- One of nine pistons that pump oil at 350 bar, with 1,500 strokes of 31.8 mm a minute.
- Datum: centre of the ball joint at its driven end.
- Joint: a bronze slipper with an 18 mm spherical socket. Its rim closes 3.5 mm past the centre, to a 16.6 mm opening, and it tilts 17° either way.
- The slipper needs oil at cylinder pressure, fed through the piston.
- Cylinder: blind 25 mm bore in iron. Its mouth is 6.1 mm from the ball centre at the inner end of the stroke and 37.9 mm at the outer end. At the inner end the floor is 90.1 mm away.
- Load at the ball: 17.2 kN along the bore and 5.3 kN across it.
- A retainer pulls the piston out again on the suction half, so weight counts.
- Any piston must fit any bore.
- 18,000 a year.

This piston has to seal by fit alone while the tilted slipper pushes it sideways. I turn it from 16MnCr5, case-harden it to 60 HRC and grind it, because ball and skirt both slide under load.

The skirt is 24.96 mm, which leaves 0.04 mm in the bore. It ends 89 mm from the ball centre. That clears the floor by 1.1 mm at the inner end and keeps 51 mm, twice the diameter, in the bore at the outer end.

The ball is 17.96 mm. Behind it the neck narrows to 13 mm, so the socket's rim can tilt about 20° before it leaves the ball; 17° is needed. The neck carries 17.2 kN / 126 mm² = 137 MPa, plus 5.3 kN × 6.2 mm / 215 mm³ = 153 MPa in bending.

A 14 mm hole, 68 mm deep, takes out 82 g that the retainer would otherwise have to pull. From its floor a 3 mm hole leads oil through the ball.

The part in build123d (millimetres):

```python
"""Piston."""

from collections import namedtuple
from math import radians, sqrt, tan
from build123d import *

PLAY = 0.04  # running fits, off the inner piece's diameter
BORE_D = 25
BALL_R, NECK_R, NECK_ROOT_R, PISTON_L, HOLLOW_D, HOLLOW_DEPTH, OIL_HOLE = 9, 6.5, 7.5, 89, 14, 68, 3
LEAD_L = 1  # 30 degree entry cones for seals and pistons
LEAD = LEAD_L * tan(radians(30))
Drilling = namedtuple("Drilling", "name mouths way d depth tap sink ream lead", defaults=(None, None, False, False))
POINT = 0.18
REAM_STOCK = 0.2
REAM_ROOM = 0.5
WAYS = {"+X": (1, 0, 0), "-X": (-1, 0, 0), "+Y": (0, 1, 0), "-Y": (0, -1, 0), "+Z": (0, 0, 1), "-Z": (0, 0, -1)}


def on_ball(r, z):
    return sqrt(r * r - z * z), z


PISTON_R, PISTON_BALL_R = (BORE_D - PLAY) / 2, BALL_R - PLAY / 2
NECK_Z = on_ball(PISTON_BALL_R, NECK_R)[0]
PISTON_HEAD = [on_ball(PISTON_BALL_R, -8.5), (PISTON_BALL_R, 0, PISTON_BALL_R), (NECK_R, NECK_Z, PISTON_BALL_R), (NECK_ROOT_R, 11), (PISTON_R, 14)]
PISTON_SKIRT = [(PISTON_R, PISTON_L - 0.5), (PISTON_R - 0.5, PISTON_L)]


def turned(outline, *grooves):
    """Solid of revolution about z under an outline."""
    points = [(0, outline[0][1]), *outline, (0, outline[-1][1]), (0, outline[0][1])]
    with BuildPart() as part:
        with BuildSketch(Plane.XZ):
            with BuildLine():
                for a, b in zip(points, points[1:]):
                    if len(b) == 3:
                        RadiusArc(a[:2], b[:2], -b[2])
                    elif a[:2] != b:
                        Line(a[:2], b)
            make_face()
            for root, z, width in grooves:
                with Locations((root, z)):
                    Rectangle(root, width, align=Align.MIN, mode=Mode.SUBTRACT)
        revolve(axis=Axis.Z)
    return part.part


def drilled(holes, point=POINT):
    """What the drills, taps and counterbores of these holes take away."""
    cuts = []
    for hole in holes:
        steps = [(s[0], s[-1]) for s in (hole.sink, hole.tap) if s] + [(hole.d, hole.depth)]
        if hole.ream:
            steps.append((hole.d - REAM_STOCK, hole.depth + REAM_ROOM))
        tops = [0] + [depth for _, depth in steps]
        outline = [(d / 2, z) for (d, depth), top in zip(steps, tops) for z in (top, depth)]
        if hole.lead:
            outline[:1] = [(outline[0][0] + LEAD, 0), (outline[0][0], LEAD_L)]
        tool = turned(outline + [(0, tops[-1] + point * steps[-1][0])])
        cuts += [Plane(mouth, z_dir=WAYS[hole.way]) * tool for mouth in hole.mouths]
    return cuts


with BuildPart() as part:
    add(turned(PISTON_HEAD + PISTON_SKIRT))
    add(drilled([Drilling("hollow", [(0, 0, PISTON_L)], "-Z", HOLLOW_D, HOLLOW_DEPTH)]), mode=Mode.SUBTRACT)
    Hole(OIL_HOLE / 2)

result = part.part
```
